- Rounded end skin of an indoor tow vehicle; it lifts off for service while the switches stay behind. 200 a year, and the front end needs the same skin without switches, 200 more.
- Datum: seam with the side panels, centreline, ground.
- Deck top at 262; panel faces at ±239.5.
- Side rails at ±238 have M4 threads 10 from the seam, 45 and 131 high, behind thin rubber pads.
- Bumper: top at 74 from 29 onward, reaching 120 from the seam.
- A 2 mm thick light band, 173 to 239 high, lies flush round the end. Its lit part is 334 wide.
- A scanner, reaching 89 from the seam, needs a clear slot 316 × 20 centred at 188.
- Switch collars, 32 from the seam: 36 mm at −165, 25 mm at ±25 and ±75, 30 mm at 165.
- A plate beneath backs the top against hands.

Four hundred skins a year from one shape suit vacuum forming: the tool is cheap, and only the trimming differs between front and rear. White ABS sheet of 4 mm thins to about 2.6 mm in the hollow tool.

The skin leaves the tool along the vehicle's length, so the sides taper 1.5° and the top falls 2° toward the nose. The light band's recess, 2 mm deep, runs along that direction on the sides and does not lock the skin in.

The cover is 95 mm deep and stays behind the bumper. Its plan corners have a 70 mm radius. It is trimmed at 75 high beyond 28 mm, just clear of the bumper. One 316 × 56 mm opening serves both the lights and the scanner.

The six switch openings are 3 mm larger than the collars, so the cover lifts off over them. Four screw holes hold it at the sides.

The part in build123d (millimetres):

```python
"""Rear cover."""

import functools
import math
from build123d import *

NOSE_X = 405  # end face of a cover
SEAM_X = 310  # side panels and deck meet the covers here
DECK_Z = 262
SKIRT_Z = 30
SEAM_GAP = 0.5
PANEL_HOLE = 5
COVER_HALF, COVER_CORNER = 242, 70
COVER_DEEP = NOSE_X - SEAM_X
COVER_WALL, COVER_DRAFT = 2.6, 1.5  # what a 4 mm sheet thins to
CROWN_HIGH, CROWN_NOSE, CROWN_SIDE, CROWN_FALL = 18, 20, 12, 2  # the rounded top edge, and the top's slope in degrees
BAND_LOW, BAND_HIGH, BAND_T, BAND_RAMP = 173, 239, 2, 3.8
BAND_Z = (BAND_LOW + BAND_HIGH) / 2
LIGHT_OPENING, OPENING_R = (316, 56), 8
NOTCH_X, NOTCH_Z = 338, 75  # room for the bumper
COVER_SCREW_X, COVER_SCREW_Z = 320, (45, 131)
SWITCH_X, SWITCH_Y, BUTTON_Y = 342, 165, (-75, -25, 25, 75)
BUTTON_COLLAR, STOP_COLLAR, ISOLATOR_COLLAR, COLLAR_GAP = 25, 30, 36, 1.5
HINGE_Z = 298
Y = Vector(0, 1, 0)


def tan(degrees):
    return math.tan(math.radians(degrees))


def polar(radius, degrees):
    return radius * math.cos(math.radians(degrees)), radius * math.sin(math.radians(degrees))


def at(point, way):
    """A place whose z axis points that way."""
    return Plane(point, z_dir=way).location


def turned(points):
    """Half section (radius, z) of a round piece, ready to revolve about z."""
    with BuildSketch(Plane.XZ, mode=Mode.PRIVATE) as half:
        with BuildLine():
            Polyline(*points, close=True)
        make_face()
    return half.sketch


def drilled(places, d, depth, point=False):
    """Holes from each place down its z axis; with point, they end in a 140 degree cone."""
    with BuildPart(mode=Mode.PRIVATE) as tool:
        revolve(turned([(0, 0), (0, -depth - point * d / 2 * tan(20)), (d / 2, -depth), (d / 2, 0)]), Axis.Z)
    return [place * tool.part for place in places]


def cover_plan(z, nose_in, side_in, fall=0.0):
    """Outline of an end cover at height z, drawn in by so much at the nose and at the sides; x = 0 is the seam."""
    half, nose, past = COVER_HALF - side_in, COVER_DEEP - nose_in, -20
    edge = [(x, half - x * tan(COVER_DRAFT)) for x in (past, nose)]
    with BuildSketch(Plane.XY.offset(z).rotated((0, fall, 0)), mode=Mode.PRIVATE) as plan:
        Polygon(*[(x, -y) for x, y in edge], *edge[::-1], align=None)
        fillet(plan.vertices().group_by(Axis.X)[-1], COVER_CORNER - (nose_in + side_in) / 2)
    return plan.sketch


@functools.cache
def cover_body(wall):
    """The cover's outside (wall 0) or the room in it: upright walls with a recess for the light band, and a rounded crown."""
    shift, shoulder = wall * math.tan(math.atan2(BAND_T, BAND_RAMP) / 2), DECK_Z - CROWN_HIGH
    low, high = BAND_LOW - SEAM_GAP - shift, BAND_HIGH + SEAM_GAP + shift
    rows = [(0, 0), (low - BAND_RAMP, 0), (low, BAND_T), (high, BAND_T), (high + BAND_RAMP, 0), (shoulder, 0)]
    with BuildPart(mode=Mode.PRIVATE) as body:
        loft([cover_plan(z, wall + sunk, wall + sunk) for z, sunk in rows], ruled=True)
        loft([cover_plan(shoulder + (CROWN_HIGH - wall) * s, CROWN_NOSE - (CROWN_NOSE - wall) * c, CROWN_SIDE - (CROWN_SIDE - wall) * c, CROWN_FALL * s)
              for c, s in (polar(1, angle) for angle in range(0, 91, 15))])
    return body.part


def on_cover(y):
    """A switch's place on the sloping top of a cover."""
    return Pos(SWITCH_X - SEAM_X, y, DECK_Z - (SWITCH_X - SEAM_X) * tan(CROWN_FALL)) * Rot(0, CROWN_FALL, 0)


SWITCH_SPOTS = (-SWITCH_Y, *BUTTON_Y, SWITCH_Y)
SWITCH_OPENINGS = [(y, collar + 2 * COLLAR_GAP) for y, collar in zip(SWITCH_SPOTS, (ISOLATOR_COLLAR, *[BUTTON_COLLAR] * len(BUTTON_Y), STOP_COLLAR))]
switches = SWITCH_OPENINGS

with BuildPart() as cover:
    add(cover_body(0))
    add(cover_body(COVER_WALL), mode=Mode.SUBTRACT)
    with BuildSketch(Plane.XZ):  # trimmed at the seam, the skirt and the bumper
        Polygon((0, SKIRT_Z), (NOTCH_X - SEAM_X, SKIRT_Z), (NOTCH_X - SEAM_X, NOTCH_Z), (NOSE_X, NOTCH_Z), (NOSE_X, HINGE_Z), (0, HINGE_Z), align=None)
    extrude(amount=NOSE_X, both=True, mode=Mode.INTERSECT)
    with BuildSketch(Plane.YZ.offset(COVER_DEEP)):  # behind the light panel
        with Locations((0, BAND_Z)):
            RectangleRounded(*LIGHT_OPENING, OPENING_R)
    extrude(amount=-COVER_DEEP / 2, mode=Mode.SUBTRACT)
    add(drilled([at((COVER_SCREW_X - SEAM_X, side * COVER_HALF, z), Y * side) for side in (-1, 1) for z in COVER_SCREW_Z], PANEL_HOLE, 4), mode=Mode.SUBTRACT)
    for y, d in switches:
        add(drilled([on_cover(y) * Pos(0, 0, 1)], d, 5), mode=Mode.SUBTRACT)

result = cover.part
```
